A toy robot's battery module plugs onto its back. This piece holds the two contacts there. Depths run from the outer face of the robot's 1.6 mm back wall.
- Contacts: two flat bronze blades, 0.5 mm thick, one above the other in one upright plane at 6 mm pitch. Each is 2 mm wide and ends 5.5 mm outside. Shoulders 4 mm wide lie 0.5 to 1.5 mm inside, and tails 4 mm wide end 7 mm inside.
- The wall splits in the blades' plane. Its opening reaches 9.05 mm into the left shell and 4.2 mm into the right. It is 14.5 mm high outside and 12.9 mm inside, slightly more in the right shell. The piece goes into the left shell first, sideways.
- The module's keyway lies midway between the blades. It is 2 mm high, runs 3.3 mm to the left of their plane, and is 6.2 mm deep. Reversed plugging must be impossible.
- Current: 2.7 A at most. 100,000 a year.

The blades must stay put while a child plugs the module in and out, so I mould black PA66 with 30% glass round both. Their shoulders lie buried in the body and take push and pull without any fastener. ABS won't do here: it softens at about 100 °C, while the wires are soldered to the tails at over 200 °C, through eyes whose edges are only 1.2 mm from the body. The bronze carries that heat to the shoulders, and the blades could work loose. PA66 melts at about 260 °C, and the glass keeps it stiff almost up to there. In room air it takes up water and grows by up to 0.4%, or 0.06 mm over the body's height; the opening leaves 0.1 mm.

The body is a dovetail, 14.4 mm high at the wall's outer face and tapering inward, so it can't be pushed in. A flange 15.8 mm high behind the wall keeps it from being pulled out. It slides sideways into the left shell, 9 mm deep, and the right shell closes over the other 4 mm.

A key 1.4 mm thick stands between the blades, 3 mm wide and wholly to one side of their plane. It ends 5.8 mm out, 0.3 beyond the blades, so a reversed module meets the key first.

Inside, a fin 1.2 mm thick stands in the 2 mm gap between the tails and runs 0.5 mm past them, so that solder or a stray strand can't bridge the poles.

The part in CadQuery (millimetres):

```python
"""Blade holder. Moulded round both blades, in PA66 with 30% glass, which stands the soldering of their tails;
it slides into the left shell's dovetail. A fin parts the tails."""

import cadquery as cq

BOTH = (1, -1)
WALL, RIB = 1.6, 1.2
PIN_DRAFT = 0.6
BLADE_PITCH, BLADE_T, BLADE_W, BLADE_TIP, BLADE_TAIL = 6, 0.5, 2, 5.5, 7
HOLDER_HALF, HOLDER_REACH, HOLDER_KEY = 6.4, {1: 9, -1: 4}, (1.4, 3)  # its key stands to one side of the blades


def between(x0, y0, x1, y1, z=0):
    return cq.Workplane("XY", origin=((x0 + x1) / 2, (y0 + y1) / 2, z)).rect(abs(x1 - x0), abs(y1 - y0))


BLADE_HEIGHTS = [way * BLADE_PITCH / 2 for way in BOTH]


def holder_dovetail(side):
    """The part of the blade holder that lies in the torso's back wall; x = 0 is the wall's outer face."""
    half = [(0, HOLDER_HALF + 0.8), (-WALL - 0.5, HOLDER_HALF - 0.25)]
    corners = half + [(x, -y) for x, y in half[::-1]]
    return cq.Workplane("XY").polyline(corners).close().extrude(side * HOLDER_REACH[side], taper=PIN_DRAFT)


def blade_outline():
    """Two shoulders anchor it in its holder; x = 0 is the torso's back."""
    w, s = BLADE_W / 2, BLADE_W
    half = [(BLADE_TIP, w - 0.4), (BLADE_TIP - 1, w), (-0.5, w), (-0.5, s), (-1.5, s), (-1.5, w), (-3.1, w), (-3.1, s), (-BLADE_TAIL, s)]
    return half + [(x, -y) for x, y in half[::-1]]


thick, wide = HOLDER_KEY
holder = (
    between(-1, -thick / 2, BLADE_TIP + 0.3, thick / 2)
    .extrude(wide)
    .edges("|Z and >X")
    .fillet(0.5)
)
for side, reach in HOLDER_REACH.items():
    flange = (
        between(-WALL - 1.4, -HOLDER_HALF - 1.5, -WALL - 0.15, HOLDER_HALF + 1.5)
        .extrude(side * (reach + 1), taper=PIN_DRAFT)
        .faces(">Z" if side > 0 else "<Z")
        .edges()
        .fillet(0.4)
    )
    holder = holder.union(holder_dovetail(side)).union(flange)
holder = holder.union(between(-BLADE_TAIL - 0.5, -RIB / 2, -WALL - 1, RIB / 2, -2.5).extrude(5))

blade = cq.Workplane("XY").polyline(blade_outline()).close().extrude(BLADE_T / 2, both=True)
for y in BLADE_HEIGHTS:
    holder = holder.cut(blade.translate((0, y, 0)))

result = holder
```
